Two of these, 16 mm apart, make a free wheel that carries or guides the track of a 2.4 kg robot. All positions are from the wheel's axis. The track runs on the rim at a diameter of 32 mm, and its guide horns pass between the pair, reaching in to a radius of 10.5 mm. Each one holds a ball bearing 8 mm outside and 3 wide, with a flange 9.2 × 0.6 mm that lies between the pair. Three bought hexagon spacers, 4.7 mm across flats and tapped M3, join the two. Over a sill one wheel may briefly carry the whole 24 N, in floor dust. With eight such wheels on a robot, 32,000 pieces are needed a year.

At 32,000 a year and with no bends, the piece is worth a blanking tool. It is a flat disc of 2 mm 5052-H32, and one shape serves both sides of the wheel. Even all 24 N on one disc is a slight load, so the 2 mm thickness is set by the rim and the bearing seat, not by strength.

The spacers have little room. On a 14.5 mm circle, with a flat toward the axis, they clear the bearing's flange by 7.25 - 2.35 - 4.6 = 0.3 mm. Their outer corners reach 9.7 mm, 0.8 short of the track's horns. The screw holes are 3.2 mm.

The bearing seat is reamed to 8.03 mm, a slip fit for retaining compound, since a press fit in thin sheet would squeeze a bearing this small. A 0.3 mm chamfer leads the ring in from the flange's side. Powder coat covers the rest, with the seat and the three screw holes masked: 0.1 mm of powder on the wall would close a hole to 3.2 - 0.2 = 3.0 mm and leave an M3 screw no play.

The part in CadQuery (millimetres):

```python
"""Wheel disc."""

import cadquery as cq

SHEET = 2  # thickness of the disc
WHEEL_D = 32
WHEEL_BOLTS = 14.5
BEARING_D = 8
BEARING_SEAT = BEARING_D + 0.03  # slip fit; retaining compound holds the ring
EDGE = 0.3  # lead-in of the bearing seat
PIVOT_HOLE = 3.2
diameter = WHEEL_D
bolts = WHEEL_BOLTS

wheel = (
    cq.Workplane("XY")
    .circle(diameter / 2)
    .polarArray(bolts / 2, 0, 360, 3)
    .circle(PIVOT_HOLE / 2)
    .extrude(SHEET)
    .faces(">Z")
    .workplane(origin=(0, 0, SHEET))
    .cskHole(BEARING_SEAT, BEARING_D + 2 * EDGE, 90)
)

result = wheel
```
